A robot vacuum cleaner's suction fan sits inside its dust drawer. Design the housing that carries the motor and collects the air from the impeller.

The origin is on the motor's axis at its mounting face, z upward. The motor hangs below: 28 mm across, with a 6.4 mm centring boss and two M2.5 holes 17 mm apart along y. The impeller is 54 mm across and turns anticlockwise at 14,000 rpm, between z = 4.6 and 12.1 mm; only its hub, 5.8 mm across, reaches down to z = 2.6 mm. A flat cover with the air's inlet closes the housing at z = 12.7 mm; it will follow your fixing points.

The drawer's walls leave y from −31 to +37 mm, and ample room along x. Air should leave toward −x, into the chamber round the housing. The fan is to reach 800 Pa. Fine dust gets past the filter. 30,000 a year.

A spiral turns the air's speed into pressure, but the drawer leaves just 68 mm for it. I build it from three quarter circles. The gap to the impeller is about 1 mm at its closest and grows over the last half turn to 7 mm at the outlet. Over its walls the housing takes 65.5 mm along y.

It is one ABS cup with a 2 mm floor and 1.5 mm walls, open toward the cover, so the motor's seat and the spiral can't shift against each other. A 6.5 mm hole centres the motor.

The outlet, about 16 x 11 mm, is open up to the rim, so the mould's core can form it without a slide. A curved tongue beside it comes within 2 mm of the impeller and keeps air from going round again.

Three bosses outside the spiral take the cover's screws. Whether it gives 800 Pa has to be tested.

The model, in build123d:

```python
"""Fan scroll."""

import math
from functools import cache
from build123d import *

WALL = 2
DRAFT, FINE, SHUT = 1, 0.6, 4  # degrees: bosses; walls, tongue and pilot holes; edges along which the halves of a mould shut on each other
ROOT = 1
SMALL = dict(d=2.2, length=6.5, head=4.2, high=1.8, pilot=1.7, clear=2.5, boss=4.8, deep=5.9)
BLEND = 2
MOTOR_HOLES = 17
FAN_FACE = 31.5
FAN_D = 54
FAN_COVER_Z = 44.2
SCROLL_SCREWS = [(-36, 11), (-29, -24), (28, -24)]


def sin(a):
    return math.sin(math.radians(a))


def cos(a):
    return math.cos(math.radians(a))


def step(point, length, angle):
    return point[0] + length * cos(angle), point[1] + length * sin(angle)


def disc(d, *spots):
    with BuildSketch() as sketch:
        with Locations(*(spots or [(0, 0)])):
            Circle(d / 2)
    return sketch.sketch


def poly(*points, r=0, only=None):
    """An outline; r rounds its corners, or `only` these."""
    area = sum(a[0] * b[1] - a[1] * b[0] for a, b in zip(points, points[1:] + points[:1]))
    with BuildSketch() as sketch:
        Polygon(*(points if area > 0 else points[::-1]), align=None)
        if r:
            fillet([v for v in sketch.vertices() if not only or any(math.dist((v.X, v.Y), p) < 0.01 for p in only)], r)
    return sketch.sketch


def rect(x0, x1, y0, y1, r=0):
    return poly((x0, y0), (x1, y0), (x1, y1), (x0, y1), r=r)


def hull(*circles, by=0):
    """A belt round circles (x, y, r), given anticlockwise."""
    circles = [(x, y, r + by) for x, y, r in circles]
    pairs = list(zip(circles, circles[1:] + circles[:1]))
    normals = [math.degrees(math.atan2(b[1] - a[1], b[0] - a[0]) - math.acos((a[2] - b[2]) / math.dist(a[:2], b[:2]))) for a, b in pairs]
    with BuildSketch() as sketch:
        with BuildLine():
            for k, (a, b) in enumerate(pairs):
                Line(step(a, a[2], normals[k]), step(b, b[2], normals[k]))
                CenterArc(a[:2], a[2], normals[k - 1], (normals[k] - normals[k - 1]) % 360)
        make_face()
    return sketch.sketch


def prism(sketch, z0, z1, taper=DRAFT, on=Plane.XY):
    """The sketch lies at z0 and narrows toward z1 by the taper."""
    solids = []
    for face in [f for s in (sketch if isinstance(sketch, list) else [sketch]) for f in s.faces()]:
        solid = Solid.extrude(Pos(0, 0, z0) * face, (0, 0, z1 - z0))
        if taper:
            sides = [f for f in solid.faces() if abs(f.normal_at().Z) < 0.5]
            solid = solid.draft(sides, Plane((0, 0, z0), z_dir=(0, 0, z1 - z0)), taper)
        solids.append(on.location * solid)
    return solids


def pad(sketch, z0, z1, taper=DRAFT, on=Plane.XY):
    add(prism(sketch, z0, z1, taper, on))


def pocket(sketch, z0, z1, taper=DRAFT, on=Plane.XY):
    add(prism(sketch, z0, z1, taper, on), mode=Mode.SUBTRACT)


def level(shape, z):
    """The edges that lie at one height."""
    return [e for e in shape.edges() if all(abs((e @ t).Z - z) < 1e-3 for t in (0, 0.5, 1))]


def rounded(sketch, z0, z1, taper=DRAFT, r=ROOT):
    """A prism whose far edge is rounded: the room in a cup, or its outside."""
    return [solid.fillet(r, level(solid, z1)) for solid in prism(sketch, z0, z1, taper)]


def spun(*profile, at=(0, 0), blends=(), r=BLEND):
    """A profile of (radius, z) turned about an upright axis; the seam lies at +y. blends: the corners that are rounded."""
    return Pos(*at) * Solid.revolve((Plane.YZ * poly(*profile, r=r if blends else 0, only=blends)).face(), 360, Axis.Z)


def filled(profile, at=(0, 0), blends=(), r=BLEND):
    return spun((0, profile[0][1]), *profile, (0, profile[-1][1]), at=at, blends=blends, r=r)


def pilots(spots, mouth, depth, screw):
    r, lead, taper = screw["pilot"] / 2, math.copysign(0.3, depth), abs(depth) * sin(FINE)
    add([filled([(r + 0.3, mouth), (r + 0.02, mouth + lead), (r + 0.02 - taper, mouth + depth)], at) for at in spots], mode=Mode.SUBTRACT)


def motor_screws(at=(0, 0), angle=0):
    return [step(at, s * MOTOR_HOLES / 2, angle + 90) for s in (1, -1)]


def scroll_outline(by):
    """Three quarter circles that widen anticlockwise, and a square corner; the outlet faces -x."""
    radii, centre, points = [FAN_D / 2 + 2 + 1.5 * k + by for k in range(4)], (-0.75, 0.75), []
    with BuildSketch() as sketch:
        with BuildLine():
            for k, r in enumerate(radii):
                points.append(CenterArc(centre, r, 180 + 90 * k, 90 if k < 3 else 0.1, mode=Mode.ADD if k < 3 else Mode.PRIVATE))
                centre = step(centre, -1.5, 270 + 90 * k)
            start, end = points[0] @ 0, points[2] @ 1
            Polyline(end, (start.X, end.Y), start)
        make_face()
    return sketch.sketch


SCROLL_H = FAN_COVER_Z - FAN_FACE


def scroll_outlet():
    return prism(rect(-36, -25, 16.3, 32.2), SCROLL_H, WALL, SHUT)


@cache
def make_scroll():
    with BuildPart() as scroll:
        add(rounded(scroll_outline(1.5), SCROLL_H, 0, FINE, BLEND))
        pad([hull((x, y, SMALL["boss"] / 2), (x * 0.8, y * 0.8, 1)) for x, y in SCROLL_SCREWS], SCROLL_H, SCROLL_H - 6.5)
        add(rounded(scroll_outline(0), SCROLL_H, WALL, FINE), mode=Mode.SUBTRACT)
        add(scroll_outlet(), mode=Mode.SUBTRACT)
        pad((disc(FAN_D + 7.4) - disc(FAN_D + 4)) & poly((0, 0), step((0, 0), 50, 152), step((0, 0), 50, 175)), 1, SCROLL_H, FINE)  # tongue
        pilots(SCROLL_SCREWS, SCROLL_H, -5.2, SMALL)
        pocket([disc(6.5), disc(2.8, *motor_screws())], 0, WALL, 0)
    return scroll.part


result = make_scroll()
```
